This plate closes the top of a spraying quadcopter's centre frame and ties the roots of its four arms together. Datum: the frame's centre, with the arms at 45° to the x and y axes.

- Each arm's clamp has M4 bolts 90.5 and 132.5 mm out along the arm, 25 mm to either side of its line. On the line, at the same two distances, stand 4 mm pins.
- Eight posts take M3 screws at (±126, ±42) and (±42, ±126).
- A deck 104 mm across lies just below, and its electronics rise through the middle. Leave at least 20 mm round the deck for fingers and plugs.
- A canopy leaves 140 mm from the centre along x and y, and 160 mm along the arms.
- At full rotor pull each arm pushes inward with 2.1 kN, in the plate's plane.
- Clamp bolts allow up to 5 mm of thickness.
- Spray mist and dust; low mass matters.
- 300 a year.

All the load lies in the plate's plane, so a flat sheet does the job. I rout it from 3 mm phenolic laminate, which needs no tool of its own at 300 a year and doesn't corrode in spray.

If the bolts' friction gave nothing, two pins would share 2.1 kN. Each would press 1,050 N on 4 x 3 mm, or 88 MPa. The pin holes are 4.1 mm, close enough to aim the arm; the bolt holes are 4.5 mm and the post holes 3.4 mm, so only the pins locate.

The opening is 156 mm across and leaves 26 mm round the deck. It also leaves a ring 56 mm wide at the sides and 65 mm at the arms, with 10 mm of material between its edge and the nearest pin hole.

The outline is eight-sided, 268 mm across the sides and 286 mm across the arm faces, with 12 mm corners. It stays inside the canopy all round.

The part in FreeCAD (millimetres):

```python
"""Upper plate."""

import math
import FreeCAD as App
import Part
from FreeCAD import Vector

CLEAR = {3: 3.4, 4: 4.5}
PLATE_T = 3
UPPER_PLATE = (134, 143)
HATCH_D = 156
CLAMP_R = (90.5, 132.5)
CLAMP_BOLT_Y = 25
DOWEL_D = 4
POST_AT = (126, 42)
QUARTERS = ((1, 1), (-1, 1), (-1, -1), (1, -1))


def span(size):
    return -size / 2, size / 2


def polar(r, angle):
    return Vector(r * math.cos(math.radians(angle)), r * math.sin(math.radians(angle)), 0)


def at(frame, x=0, y=0, z=0):
    """A point of a frame, in the plate's coordinates."""
    return frame.multVec(Vector(x, y, z))


CLAMP_BOLTS = [at(App.Rotation(Vector(0, 0, 1), 45 + 90 * k), r, y)
               for k in range(4) for r in CLAMP_R for y in span(2 * CLAMP_BOLT_Y)]
DOWELS = [polar(r, 45 + 90 * k) for k in range(4) for r in CLAMP_R]
POSTS = [Vector(i * x, j * y, 0) for x, y in (POST_AT, POST_AT[::-1]) for i, j in QUARTERS]


def frame_plate(side, arm):
    """The eight-sided outline, with the holes for bolts, pins and posts."""
    c = arm * math.sqrt(2) - side
    corners = [(side, c), (c, side), (-c, side), (-side, c),
               (-side, -c), (-c, -side), (c, -side), (side, -c)]
    points = [Vector(x, y, 0) for x, y in corners]
    outline = Part.makePolygon(points + points[:1])
    body = Part.Face(outline).extrude(Vector(0, 0, PLATE_T))
    body = body.makeFillet(12, [e for e in body.Edges if e.BoundBox.ZLength > PLATE_T / 2])
    holes = [Part.makeCylinder(CLEAR[4] / 2, PLATE_T, p) for p in CLAMP_BOLTS]
    holes += [Part.makeCylinder(DOWEL_D / 2 + 0.05, PLATE_T, p) for p in DOWELS]
    holes += [Part.makeCylinder(CLEAR[3] / 2, PLATE_T, p) for p in POSTS]
    return body.cut(holes)


plate = frame_plate(*UPPER_PLATE)
plate = plate.cut(Part.makeCylinder(HATCH_D / 2, PLATE_T))

result = plate
Part.show(result)
```
